- Hangs the left side of a tilting 10 g camera under a drone's nose and leads the servo's three wires up into the body. The other side drives, so this one takes weight and knocks but no torque.
- Origin: the tilt axis, in the drone's centre plane. Left, back, up.
- Camera: flat side at 12.8 left, reaching 9.6 up, with a 6.2 mm bore through a 1.1 mm wall. It turns 90°.
- Body above: flat underside at 18.4 up. Boss for a 1.7 x 5 mm screw at 23.3 left, 4.6 back; peg of 1.8 x 1.4 mm at 10.8 left, 4.6 back; window of 4.6 x 3.4 mm for the wires and their plug at 16.2 left, 4.6 back.
- Floor at 10.7 down; body wall at 12.6 back.
- No wire may show. 0 to 40 °C.
- Yearly need: 100,000.

Hiding the wires settles this part: the bearing itself has to be their way out of the camera. The trunnion is 6 mm across, 0.2 mm smaller than its bore, and hollow to 3.9 mm. A 3 mm slot runs along it to the tip, so the wires are laid in from the side and their plug never passes the hollow.

From there they rise inside the pod, a 16.2 mm round shell with 1.2 mm walls, and its hollow arm, to a window that matches the body's. The rim stays 0.3 mm off the camera.

The camera's side covers the arm only to 9.6 up. An arm open toward the camera over its full height would show the wires from there to its top wall at 17.2, through an opening of 4.2 x 7.6 mm. So the arm is open only to 7.2 up, 2.4 mm below the camera's top. Above that the wires rise in a closed passage, 4.6 x 3.4 mm at its foot, behind a wall of 0.7 to 0.8 mm. Their plug goes up it first, before the pod is pushed onto the camera.

I mould it in ABS, drawn along the tilt axis, which forms shell, trunnion and arm together. The screw hole, peg hole and passage all point up, across that draw, so they need a slide; the passage widens by 0.2 mm toward the window to let it go.

One screw holds the pod through a channel-shaped foot, deepest at the pod and tapering outward. The peg, on the other side of the arm, stops it turning.

The part in CadQuery (millimetres):

```python
"""Left camera pod."""

import math
import cadquery as cq

WALL = 1.2
DRAFT, BOSS_DRAFT, RIB_DRAFT = 1.0, 0.8, 0.6
CLEAR_D = 2.0
SHELF_Z = 30.3
SHELF_UNDER = SHELF_Z - WALL
TILT_Z = 10.7
CAMERA_X = 12.8
CAMERA_WALL = 1.1
TRUNNION_D = 6
CHEEK_R, CHEEK_X, CHEEK_ARM = 8.1, 20, (1.3, 7.9)
CHEEK_Y, CHEEK_SCREW_X, CHEEK_PEG_X, CHEEK_WIRE_X = sum(CHEEK_ARM) / 2, 23.3, 10.8, 16.2
CHEEK_FOOT_X, GUSSET_H, PLUG_WINDOW = 29.5, 6, (4.6, 3.4)  # the window passes the servo's plug
CHEEK_OPEN_Z = 7.2  # the arm is open toward the camera up to here, behind the camera's side


def slope(degrees):
    return math.tan(math.radians(degrees))


def rect(u0, u1, v0, v1):
    return [(u0, v0), (u1, v0), (u1, v1), (u0, v1)]


def tiers(x0, points0, x1, points1):
    """A solid along x, from one outline (y, z) to another."""
    return (
        cq.Workplane("YZ", origin=(x0, 0, 0))
        .polyline(points0).close()
        .workplane(offset=x1 - x0)
        .polyline(points1).close()
        .loft(ruled=True)
    )


def pin(d, x0, x1, draft=BOSS_DRAFT):
    """A round pin or hole on the x axis that has the diameter at x0 and narrows toward x1."""
    length = x1 - x0
    return cq.Workplane(
        obj=cq.Solid.makeCone(d / 2, d / 2 - length * slope(draft), length, cq.Vector(x0, 0, 0), cq.Vector(1, 0, 0))
    )


def plug_window(y, z0, z1):
    """The wires' passage, which has the plug's room at its foot and widens upward for the slide."""
    width, length = PLUG_WINDOW
    spread = (z1 - z0) * slope(RIB_DRAFT)
    lower = cq.Sketch().rect(width, length).vertices().fillet(0.4)
    upper = cq.Sketch().rect(width + 2 * spread, length + 2 * spread).vertices().fillet(0.4 + spread)
    return (
        cq.Workplane("XY", origin=(CHEEK_WIRE_X, y, z0))
        .placeSketch(lower, upper.moved(cq.Location(cq.Vector(0, 0, z1 - z0))))
        .loft(ruled=True)
    )


def cheek_body(depth):
    """The round pod beside the camera and its arm, that deep under their surface."""
    rim, end = CAMERA_X + 0.3 - depth, CHEEK_X - depth
    y0, y1 = CHEEK_ARM[0] + depth, CHEEK_ARM[1] - depth
    z1 = CHEEK_OPEN_Z if depth else top  # the hollow ends lower, to hide the wires
    arm = tiers(rim, rect(y0, y1, 0, z1), end, rect(y0 + 0.12, y1 - 0.12, 0.12, z1))
    return pin(2 * (CHEEK_R - depth), rim, end, DRAFT).union(arm)


top, tip = SHELF_UNDER - TILT_Z, CAMERA_X - CAMERA_WALL - 0.1
y0, y1 = CHEEK_ARM


def foot(slim, web, depth):
    half = [(y0 + slim, top), (y0 + slim, top - depth), (y0 + 1.45 - slim, top - depth), (y0 + 1.45 - slim, top - web)]
    return [*half, *[(y0 + y1 - y, z) for y, z in reversed(half)]]


cheek = cheek_body(0).cut(cheek_body(WALL))

# The foot, a channel that tapers outward; the inner flange and the trunnion
cheek = (
    cheek
    .union(tiers(CHEEK_X - 0.5, foot(0.15, WALL + 0.05, WALL + GUSSET_H), CHEEK_FOOT_X, foot(0.27, WALL - 0.07, WALL + 0.2)))
    .union(tiers(CHEEK_PEG_X - 2.3, rect(y0 + 0.1, y1 - 0.1, top - WALL + 0.06, top), CAMERA_X + 0.3, rect(y0, y1, top - WALL, top)))
    .union(pin(TRUNNION_D, tip, CHEEK_X - WALL + 0.1, -BOSS_DRAFT))
)

slim = (CHEEK_X - WALL - tip) * slope(RIB_DRAFT)
slot = tiers(tip, rect(-1.5, 1.5, 0, 4), CHEEK_X - WALL, rect(-1.5 + slim, 1.5 - slim, slim, 4 - slim))
cheek = cheek.cut(pin(3.9, tip, CHEEK_X - WALL, RIB_DRAFT)).cut(slot.rotate((0, 0, 0), (1, 0, 0), -25))

# The holes in the pod's top, for its screw, its peg and the servo's wires
holes = (
    cq.Workplane("XY", origin=(0, 0, top - WALL - 0.3))
    .pushPoints([(CHEEK_SCREW_X, CHEEK_Y), (CHEEK_PEG_X, CHEEK_Y)])
    .circle(CLEAR_D / 2)
    .extrude(WALL + 0.3)
)
cheek = cheek.cut(holes).cut(plug_window(CHEEK_Y, CHEEK_OPEN_Z - 0.1, top))

result = cheek
```
